Design the pin on which the head of a welding positioner tilts. There is one each side, so 400 a year.

- Datum: the inner face of the head's wall, measured outward along the pin.
- The wall is steel, 0 to 15 mm, with a reamed 12 mm bore. The pin stays fixed in it.
- A bronze bush of 12 mm bore runs on the pin from 15.5 to 22.5 mm. It sits in a 5 mm side plate whose outer face is at 22.5 mm.
- The side plate must not slide off, yet must never be squeezed, since the head has to swing freely by hand.
- Radial load: up to 5.1 kN, at the middle of the side plate, 20 mm from the datum.
- Motion: 140° of slow swing, a few times a day.
- The pin can be put in from inside the head before that is closed.
- Surroundings: dust and spatter, with no regular oiling.

The load acts 5 mm outside the wall: 5.1 kN × 5 mm = 25.5 Nm. To hold the side plate I put a screw and washer on the pin's end, which means an M8 thread through the middle. The 11.9 mm journal with an 8 mm hole has a section modulus of 132 mm³, so the stress is 194 MPa. 42CrMo4 carries that with a good margin.

The pin is pressed in from inside at 12.04 mm. An 18 mm head, 3 mm thick, bears on the wall, so the retaining screw cannot draw the pin outward. A short taper leads from the press seat down to the journal, which has 0.1 mm of play in the bush.

The journal ends at 23 mm, 0.5 mm beyond the plate. The washer therefore tightens on the pin and leaves the plate free.

Everything is round about one axis. It is turned, drilled and tapped from bar, parted off and blackened.

The model, in OpenSCAD:

```openscad
// Pivot pin. Pressed in from inside, tapped M8 for the screw that retains the side plate

$fn = 96;

SPAN = 285;  // between the side plates
PLATE_T = 5;
PIN_D = 12;
PIN_PLAY = 0.1;
PIN_HEAD_D = 18;
PIN_HEAD_T = 3;
END_PLAY = 0.5;
PRESS = 0.04;
CHEEK_T = 12;
HEAD_W = 280;
HEAD_T = 3;
EDGE = 0.5;
CHEEK_IN = HEAD_W / 2 - HEAD_T - CHEEK_T;
PIN_END = SPAN / 2 + PLATE_T + END_PLAY;

PIN_SEAT = CHEEK_T + HEAD_T;
PIN_L = PIN_END - CHEEK_IN;

// Half section, as (radius, z)
PIN_PROFILE = [
    [4, -PIN_HEAD_T],
    [PIN_HEAD_D / 2, -PIN_HEAD_T],
    [PIN_HEAD_D / 2, 0],
    [(PIN_D + PRESS) / 2, 0],
    [(PIN_D + PRESS) / 2, PIN_SEAT - EDGE],
    [(PIN_D - PIN_PLAY) / 2, PIN_SEAT],
    [(PIN_D - PIN_PLAY) / 2, PIN_L - EDGE],
    [(PIN_D - PIN_PLAY) / 2 - EDGE, PIN_L],
    [4, PIN_L]
];

module pin() {
    rotate_extrude()
        polygon(PIN_PROFILE);
}

pin();
```
